When a spraying robot brakes in reverse, 300 kg of liquid surges in its plastic tank, and this bar across the rear of the tank's cage has to hold it. From the machine's centre line, it spans between two corner posts whose inner faces are 242 mm each way; the tank presses on it with up to 1,500 N through two rubber pads, each centred 125 mm out, and only 34.5 mm lies between the posts' end legs and the tank, of which the pads take about 10 mm. An emergency stop box is fixed to its rear face with two M5 screws 100 mm apart, centred 140 mm to the left. Spray wets it daily; 30 are built a year.

With the pads in place there are 24.5 mm left, and rubber gives, so a 25 mm deep bar fits with the pads squeezed by half a millimetre. I use a 25 × 40 mm box tube standing on edge, with 2 mm walls: the 40 mm face gives pads and stop box something flat to sit on. Flat strip would bow under the surge.

Each pad brings 750 N at 117 mm from a post: 88 N·m. On a modulus of 1,820 mm³, rounded corners allowed for, that is 48 MPa, and about 56 MPa at a screw hole, well inside S235.

The tube is sawn to 484 mm and welded between the posts. Two 7 mm holes in the rear wall, 90 and 190 mm left of the middle, take M5 rivet nuts, since the ends are closed by then. They are drilled in a jig and masked for the powder coat.

The part in CadQuery (millimetres):

```python
"""Rear cage stop."""

import cadquery as cq

RIVET_NUT = {5: 7, 8: 11}
TUBE = 40
TUBE_WALL = 2
STOP_BOX_Y = 140
ANGLE_T = 3
UNIT_PITCH = 100
CAGE_W = 490
CAGE_STOP_D = 25
CAGE_STOP_L = CAGE_W - 2 * ANGLE_T


def tube_section(w, h, wall):
    outer = cq.Sketch().rect(w, h).vertices().fillet(2 * wall).reset()
    inner = cq.Sketch().rect(w - 2 * wall, h - 2 * wall).vertices().fillet(wall).reset()
    return outer.face(inner, mode="s")


length = CAGE_STOP_L
w = CAGE_STOP_D
h = TUBE
wall = TUBE_WALL

tube = cq.Workplane("YZ").placeSketch(tube_section(w, h, wall)).extrude(length / 2, both=True)
tube = (
    tube.copyWorkplane(cq.Workplane("XZ", origin=(STOP_BOX_Y, w / 2, 0)))
    .rarray(UNIT_PITCH, 1, 2, 1)
    .circle(RIVET_NUT[5] / 2)
    .cutBlind(2 * wall)
)

result = tube
```
